Under a wooden toy rover hangs a narrow gearbox. This plate closes it from below and keeps its two walls apart.

Datum: the driven axle, 5 mm above the plate's upper face; x from the rover's middle, y rearwards.
- Walls: inner faces at x ±14, 2 mm thick, with notches 2 mm deep in their lower edges at y −9.5 to −4 and 3.5 to 9.5. Each notch is cut 0.06 mm narrower than that, and a 0.14 mm nib on both its end walls crushes on the tab and holds it.
- The walls' lower edges run from y −14.3 to 15.5. The sloping end plates begin at the upper face.
- A gear on the axle, 23.6 mm across, fills x 7.1–9.5 and turns down through this plate. The axle floats 0.5 mm either way.
- Fingers may lift the rover here: 1.2 N.
- Pushed on by hand from below, without glue.
- Needed: 30,000 a year.

The gear is bigger than the room above the plate, so the plate needs an opening. At the upper face the gear is 2 × √(11.8² − 5²) = 21.4 mm long. A slot of 24.5 mm leaves 1.5 mm at each end. It is 5.3 mm wide, so 0.45 mm is left on the tighter side when the axle has floated fully across. The slot's corners have a 2 mm radius.

The rest is a plain rectangle, 28 by 29.8 mm, which fills the space between the walls. I cut it from 2 mm plywood by laser. Four tabs go into the walls' lower notches. About 3.5 mm of wood stands between slot and wall, and 2 mm in front of the slot, which is ample for a plate that carries little more than a fingertip.

The part in CadQuery (millimetres):

```python
"""Belly floor. Here z = 0 is its lower face, 7 mm below the axle; AXLE_Z counts from the ground."""

import cadquery as cq

T = 2  # basswood ply
LEAD_IN = 0.3  # on the tabs' corners
AXLE_Z, WHEEL_YS = 15, (-74, 0, 39)
DRIVE_AXLE = (WHEEL_YS[1], AXLE_Z)
BELLY = 16  # half width
BELLY_FRONT = -14.3
BELLY_REAR = 15.5
BELLY_FLOOR_TABS = [(-9.5, -4), (3.5, 9.5)]
GEAR_SLOT_X, GEAR_SLOT = 7.8, (5.3, 24.5)


def strip(xs, ys):
    return cq.Workplane("XY", origin=(xs[0], ys[0], 0)).box(
        xs[1] - xs[0], ys[1] - ys[0], T, centered=False
    )


def tenon(xs, ys):
    """A tab with its corners eased; it starts inside its plate."""
    return strip(xs, ys).edges("|Z").chamfer(LEAD_IN)


def panel_with_tabs(half, span, tabs):
    """A cross plate that lies between two sides, with tabs through both."""
    panel = strip((-half, half), span)
    for tab in tabs:
        panel = panel.union(tenon((-half - T, half + T), tab))
    return panel


gear_slot = (
    cq.Workplane("XY", origin=(GEAR_SLOT_X, DRIVE_AXLE[0], 0))
    .rect(*GEAR_SLOT)
    .extrude(T)
    .edges("|Z")
    .fillet(2)
)

result = panel_with_tabs(BELLY - T, (BELLY_FRONT, BELLY_REAR), BELLY_FLOOR_TABS).cut(gear_slot)
```
